Users set the jaw gap of these locking pliers by turning this screw with finger and thumb. Datum is the inner end of the handle's thread, with y outwards.

The thread is M8 × 1.25, from y = 0 to 12, and should stay fully engaged at every setting. With the jaws shut, the screw's inner end stands at y = -31.8. From there it must travel 1 mm further in and 18 mm out. It is fitted from outside and must also wind right out again after years of use.

A hardened link heel, R5.35 and 4 mm thick, presses on the inner end with 5.5 kN along the axis and turns against it. The setting must not creep under that load.

The complete tool has to pass an 18 mm gap, and hands may be oily. Make 200,000 a year.

Cold heading suits this volume and shape: C45 wire, with the tip and shank extruded, the knob upset, and the thread and knurl rolled.

The shank is 52 mm long under the knob, which leaves 8.3 mm between knob and handle with the jaws shut. The thread starts 8 mm from the inner end and stops 2.5 mm short of the knob, so all 12 mm of the handle's thread is engaged over the whole stroke. The lead angle is about 3°, well inside friction, so the thrust alone does not turn the screw.

The plain tip is 6 mm across with a flat end. The thrust gives 5,500/28.3 = 194 MPa in it. The heel's line contact is far harsher, about 3,100 MPa, so the screw is hardened. The tip is well under the 6.8 mm core of the handle's thread, so an end that has spread slightly still winds out.

The knob is 16 mm across and 9 mm long, inside the 18 mm gap, with a diamond knurl for oily fingers. Nickel plating protects it.

CAD program (FreeCAD, mm):

```python
"""Adjusting screw.

Drawn with z outwards from under the knob; with the jaws shut, z = 0 is the brief's y = 20.3.
KNOB_AT and the points below are placed in the whole tool, where the brief's datum is at y = 114:
A joins jaw and fixed handle, B moving handle and jaw, C link and moving handle; E is the middle of the link's heel.
"""

from math import asin, degrees, sqrt
import FreeCAD as App
import Part
from FreeCAD import Vector

FRAME_SHEET = 2
A = (2, 0)
B_ON_JAW = (25.5, -7.7)
C_ON_HANDLE = (-11.2, 19.4)
JAW_TILT = 9
HANDLE_TILT = -8
LINK_LENGTH = 63  # C to E; locked, C stands 1 past the line from B to E
BACK_R = 5.1  # leaves a flat in the grip's floor, as wide as the link's heel
GRIP = (-7.4, 7.2, BACK_R, 17)
HEEL_R = -GRIP[0] - FRAME_SHEET - 0.05  # round about E: it rides on the fixed handle's floor and bears on the screw's end
THREAD = 8
KNOB_D, KNOB_LENGTH, KNOB_CHAMFER, KNOB_AT = 16, 9, 0.6, 134.3
KNURL_TEETH, KNURL_ROWS, KNURL_DEPTH = 24, 7, 0.4
TIP_D, TIP_LENGTH = 6, 8  # plain and flat-ended


def placed(point, tilt=0):
    """A placement at a point, turned about Z."""
    return App.Placement(Vector(*point), App.Rotation(Vector(0, 0, 1), tilt))


FRAME = placed((0, 0, KNOB_D / 2))
JAW = FRAME * placed(A, JAW_TILT)
HANDLE = placed((JAW * placed(B_ON_JAW)).Base, HANDLE_TILT)
C = (HANDLE * placed(C_ON_HANDLE)).Base
LINK = placed(C, degrees(asin(C.x / LINK_LENGTH)))
E = (LINK * placed((0, LINK_LENGTH))).Base
SCREW_LENGTH = KNOB_AT - E.y - HEEL_R

root, band = KNOB_D / 2 - KNURL_DEPTH, KNOB_LENGTH - 2 * KNOB_CHAMFER - 0.2
step = band / (KNURL_ROWS + 1)


def plain_screw():
    """The screw with a groove for the knurl round its knob; origin under the knob."""
    shank, tip, knob, face = THREAD / 2, TIP_D / 2, KNOB_D / 2, KNOB_D / 2 - KNOB_CHAMFER
    end, thread_end = -SCREW_LENGTH, TIP_LENGTH - SCREW_LENGTH
    low, high = (KNOB_LENGTH - band) / 2, (KNOB_LENGTH + band) / 2
    tip_round = Part.Arc(
        Vector(tip - 0.3, 0, end),
        Vector(tip - 0.3 + 0.3 / sqrt(2), 0, end + 0.3 - 0.3 / sqrt(2)),
        Vector(tip, 0, end + 0.3),
    ).toShape()
    shank_side = Part.makePolygon([
        Vector(tip, 0, end + 0.3),
        Vector(tip, 0, thread_end - 2),
        Vector(shank, 0, thread_end),
        Vector(shank, 0, -0.6),
    ])
    neck_round = Part.Arc(
        Vector(shank, 0, -0.6),
        Vector(shank + 0.6 - 0.6 / sqrt(2), 0, -0.6 + 0.6 / sqrt(2)),
        Vector(shank + 0.6, 0, 0),
    ).toShape()
    knob_side = Part.makePolygon([
        Vector(shank + 0.6, 0, 0),
        Vector(face, 0, 0),
        Vector(knob, 0, KNOB_CHAMFER),
        Vector(knob, 0, low),
        Vector(root, 0, low + KNURL_DEPTH),
        Vector(root, 0, high - KNURL_DEPTH),
        Vector(knob, 0, high),
        Vector(knob, 0, KNOB_LENGTH - KNOB_CHAMFER),
        Vector(face, 0, KNOB_LENGTH),
        Vector(0, 0, KNOB_LENGTH),
        Vector(0, 0, end),
        Vector(tip - 0.3, 0, end),
    ])
    profile = Part.Wire([tip_round] + shank_side.Edges + [neck_round] + knob_side.Edges)
    return Part.Face(profile).revolve(Vector(0, 0, 0), Vector(0, 0, 1), 360)


def square(x, r):
    """A square across X, standing on a corner; r from its middle to its corners."""
    return Part.makePolygon([
        Vector(x, r, 0),
        Vector(x, 0, r),
        Vector(x, -r, 0),
        Vector(x, 0, -r),
        Vector(x, r, 0),
    ])


# a tooth of the knurl, its flanks at 45 degrees
height = KNURL_DEPTH + 0.1
diamond = Part.makeLoft(
    [square(-0.1, 0.95 * step), square(height - 0.1, 0.95 * step - height * sqrt(2))],
    True,  # solid
    True,  # ruled
)

teeth = []
for row in range(KNURL_ROWS):
    tooth = diamond.translated(Vector(root, 0, (KNOB_LENGTH - band) / 2 + (row + 1) * step))
    for i in range(KNURL_TEETH):
        angle = row * 180 / KNURL_TEETH + i * 360 / KNURL_TEETH
        teeth.append(tooth.rotated(Vector(0, 0, 0), Vector(0, 0, 1), angle))

screw = plain_screw().multiFuse(teeth)

result = screw
Part.show(result)
```
